Each right-hand wheel of a pool cleaner turns on a fixed stub held at one end only. Distances run outward from the outer face of its mounting block.
- Block: plastic, 23 mm long, with a bore of 7.88 mm right through.
- Wheel: two ball bearings of 8 mm bore, from 6 to 13 mm and from 40.6 to 47.6 mm. A loose spacer fills the gap to the block.
- The wheel must not come off outward, nor the stub be drawn out of the block. Dealers take both apart with pliers.
- Inside of the hub cap: 53.8 mm.
- Loads: up to 140 N of belt pull at 18 mm, with 23 N the same way at 41.6 mm where the tread jams, and up to 40 N of wheel load there, at right angles to both.
- Chlorinated water and sand.
- The shop cuts, turns and drills bar only. 60,000 a year.

Bending is greatest at the block's face: √((140 × 18 + 23 × 41.6)² + (40 × 41.6)²) = 3,850 N mm. On a round bar of 7.94 mm that makes about 80 MPa, far below what stainless 316 yields at. Bright bar of 5/16 inch is that size as bought. It slips into the 8 mm bearings and presses into the 7.88 mm block, so its long surface needs no machining.

Each piece is sawn 75.5 mm long and turned at both ends only. There it gets a 0.7 mm chamfer to start it in the bores, and a groove 0.8 mm wide down to 6 mm for an E-clip. One clip lies against the block's inner face, the other just outside the outer bearing. Both grooves lie beyond the loaded length, so they don't weaken it. The outer end stops 3.6 mm short of the cap. Tumbling removes the burrs, and passivating helps it against chlorine.

The model, in build123d:

```python
"""Axle. z runs inward from its outer end; the block's outer face lies at z = 50.15. The x values are places across the cleaner, and also grow inward."""

import math
from build123d import *

SHAFT_D = 7.938
GROOVE_D = 6
GROOVE_W = 0.8
SHAFT_END = 1.5
RIGHT_X = -90.5
HUB_FACE = 6
BLOCK_X = -48.9
BLOCK_L = 23
LOW = (Align.CENTER, Align.CENTER, Align.MIN)


def outline(*runs):
    """A closed face through points; a list of points among them is a smooth curve, and a point's third number is the radius of its corner."""
    ends = [(r[0], r[-1]) if isinstance(r, list) else (r[:2], r[:2]) for r in runs]
    with BuildSketch() as face:
        with BuildLine():
            for run, (_, end), (start, _) in zip(runs, ends, ends[1:] + ends[:1]):
                if isinstance(run, list):
                    Spline(*run)
                if math.dist(end, start) > 1e-6:
                    Line(end, start)
        make_face()
        for x, y, radius in (r for r in runs if isinstance(r, tuple) and len(r) == 3):
            fillet(face.vertices().sort_by_distance((x, y))[0], radius)
    return face.sketch


def turned(*profile, on=Plane.XY, mode=Mode.ADD):
    """Revolves a profile of (radius, height) about the z axis of a plane."""
    on = Plane(on) if isinstance(on, Location) else on
    return revolve(Plane(on.origin, on.x_dir, -on.y_dir) * outline(*profile), Axis(on.origin, on.z_dir), mode=mode)


OUTER_CLIP = HUB_FACE + 0.25  # from the middle of a tyre
AXLE_GROOVES = (RIGHT_X - OUTER_CLIP - GROOVE_W, BLOCK_X + BLOCK_L)
AXLE_X0, AXLE_X1 = AXLE_GROOVES[0] - SHAFT_END, AXLE_GROOVES[1] + GROOVE_W + SHAFT_END
CHAMFER = 0.7
x0 = AXLE_X0
x1 = AXLE_X1
grooves = AXLE_GROOVES

with BuildPart() as bar:
    Cylinder(SHAFT_D / 2, x1 - x0, align=LOW)
    chamfer(bar.edges().filter_by(GeomType.CIRCLE), CHAMFER)
    for x in grooves:
        z = x - x0
        turned((GROOVE_D / 2, z), (SHAFT_D, z), (SHAFT_D, z + GROOVE_W), (GROOVE_D / 2, z + GROOVE_W), mode=Mode.SUBTRACT)

result = bar.part
```
